Design the sliding block that carries one end of a conveyor's tail axle while a spring keeps the chain taut. 300 a year.

Lengthwise and in height, measure from the axle in its set place; across, measure inward from the flat lid that closes the block's window.

- Window: 38.6 high, centred on the axle. Its tail end is 76 behind, and stop lugs stand 49 ahead. The block slides 50 back, and must meet the lugs after 13 ahead.
- Bush: bronze, 16 bore, 22 outside, 16 long with a 28 x 3 flange toward the chain. The flange's seat is at 13.75.
- Sprocket hub: 34 across, its end face at 16.95. Chain pins end at 21.35.
- Spring rod: M10, lengthwise at axle height, 11.1 in. It pushes the block tailward with up to 300 N.

It is splashed with oil. The axle turns at 57 rpm.

The load is light: 300 N on the bush's 16 x 16 area is 1.2 MPa. Fitting a bush and a rod between lid and chain is the real task.

I saw the block from mild steel flat bar and mill it. It is 38 high, for 0.6 of play in the window, and 20 thick, from 0.75 to 20.75, clear of both lid and chain pins. The front face is 36 ahead of the axle, so it meets the lugs after 13. The back is 17 behind, which leaves 9 of the window unused at full travel.

The hub needs room, so a 7 deep step is milled round the bush. It ends 19 ahead of the axle, 2 clear of the hub. The remaining 13 is just the length of bush behind its flange.

Step and bush seat are cut in one set-up, so the flange sits square. The M10 thread is 15 long. Its drilling just nicks the step's end and stops 7 short of the bush's seat.

The model, in build123d:

```python
"""Take up block. Its origin is where the rod's axis crosses the axle's: x points ahead, y out to the lid, whose face is at y = 11.1. It carries the axle's bush, and is stepped for the sprocket's hub."""

from math import acos, cos, degrees, pi, sin
from build123d import *

EDGE = 0.5
PITCH = 31.75
ROLLER_D = 19.05
TAIL_TEETH = 8
TOOTH_W = 8.7
TOOTH_H = 7.5
CHAIN_Y = 99.5
AXLE_D = 16
TAIL_HUB_D = 34
TAIL_HUB_L = 19
END_PLAY = 0.2
BUSH_D = 22
BUSH_L = 16
BUSH_FLANGE = 3
BLOCK_W, BLOCK_H, BLOCK_BACK, BLOCK_STEP, BLOCK_NOSE, BLOCK_TAP = 20, 38, 17, 19, 36, (8.5, 15, 18)
ROD_Y = 120
ROD_D = 10


class Sprocket:
    """The sizes of a sprocket whose rim lies about z = 0. Its teeth stand height above the pins' chord; a hub stands toward +z, hub_l long with the rim."""

    def __init__(self, pitch, roller, teeth, width, height, bore, hub_d=0, hub_l=0):
        self.teeth, self.width, self.bore, self.hub_d, self.ends = teeth, width, bore, hub_d, (-width / 2, (hub_l or width) - width / 2)
        self.pitch_r = pitch / 2 / sin(pi / teeth)
        self.tip_d = round(2 * (self.pitch_r * cos(pi / teeth) + height))
        self.taper_d, self.taper = self.tip_d - 2 * height, width / 8
        # Tooth gaps to ISO 606
        self.seat_r, self.seat_angle, self.flank_r = 0.505 * roller + 0.1, 140 - 90 / teeth, 0.12 * roller * (teeth + 2)

    def gap(self):
        """The three arcs of the gap on +x, three points each, from its -y side: a flank that starts 1 outside the tips, the roller's seat, the other flank."""
        roller, toward = Vector(self.pitch_r, 0), Vector(-1, 0).rotate(Axis.Z, self.seat_angle / 2)
        foot, centre = roller + toward * self.seat_r, roller + toward * (self.seat_r + self.flank_r)
        start, end = (acos((centre.length ** 2 + self.flank_r ** 2 - r * r) / (2 * centre.length * self.flank_r)) for r in (foot.length, self.tip_d / 2 + 1))
        flank = [centre + (foot - centre).rotate(Axis.Z, degrees(start - end) * part) for part in (1, 0.5, 0)]
        other = [Vector(p.X, -p.Y) for p in reversed(flank)]
        return flank, [foot, roller - (self.seat_r, 0), other[0]], other


TAIL_SPROCKET = Sprocket(PITCH, ROLLER_D, TAIL_TEETH, TOOTH_W, TOOTH_H, AXLE_D, TAIL_HUB_D, TAIL_HUB_L)
BUSH_Y = CHAIN_Y + TAIL_SPROCKET.ends[1] + END_PLAY + BUSH_FLANGE  # where the bush's flange lies on its block
BLOCK_Y = BUSH_Y + BUSH_L - BUSH_FLANGE - BLOCK_W  # the block's inner face
ALONG_X, ALONG_Y = (0, 90, 0), (-90, 0, 0)  # turn a piece's z to x, or to y


def turned(*profile):
    """A round piece about z from its half section, (diameter, z) at each corner."""
    with BuildPart() as round_piece:
        with BuildSketch(Plane.XZ):
            Polygon(*[(d / 2, z) for d, z in profile], align=None)
        revolve(axis=Axis.Z)
    return round_piece.part


def blind_tap(d, core, thread_l, core_l):
    """The room of a blind tapped hole, down from z = 0."""
    return turned((0, 0), (d, 0), (d, -thread_l), (core, -thread_l), (core, -core_l), (0, -core_l))


def circles(builder, d):
    return builder.edges().filter_by(GeomType.CIRCLE).filter_by(lambda edge: abs(2 * edge.radius - d) < 0.01)


with BuildPart() as block:
    with Locations((-BLOCK_BACK, BLOCK_Y - ROD_Y)):
        Box(BLOCK_BACK + BLOCK_NOSE, BLOCK_W, BLOCK_H, align=(Align.MIN, Align.MIN, Align.CENTER))
        Box(BLOCK_BACK + BLOCK_STEP, BUSH_Y - BLOCK_Y, BLOCK_H, align=(Align.MIN, Align.MIN, Align.CENTER), mode=Mode.SUBTRACT)
    Cylinder(BUSH_D / 2, 2 * BLOCK_W, rotation=ALONG_Y, mode=Mode.SUBTRACT)
    chamfer(circles(block, BUSH_D).sort_by(Axis.Y)[0], EDGE)
    with Locations(Pos(BLOCK_NOSE, 0) * Rot(*ALONG_X)):
        add(blind_tap(ROD_D, *BLOCK_TAP), mode=Mode.SUBTRACT)

result = block.part
```
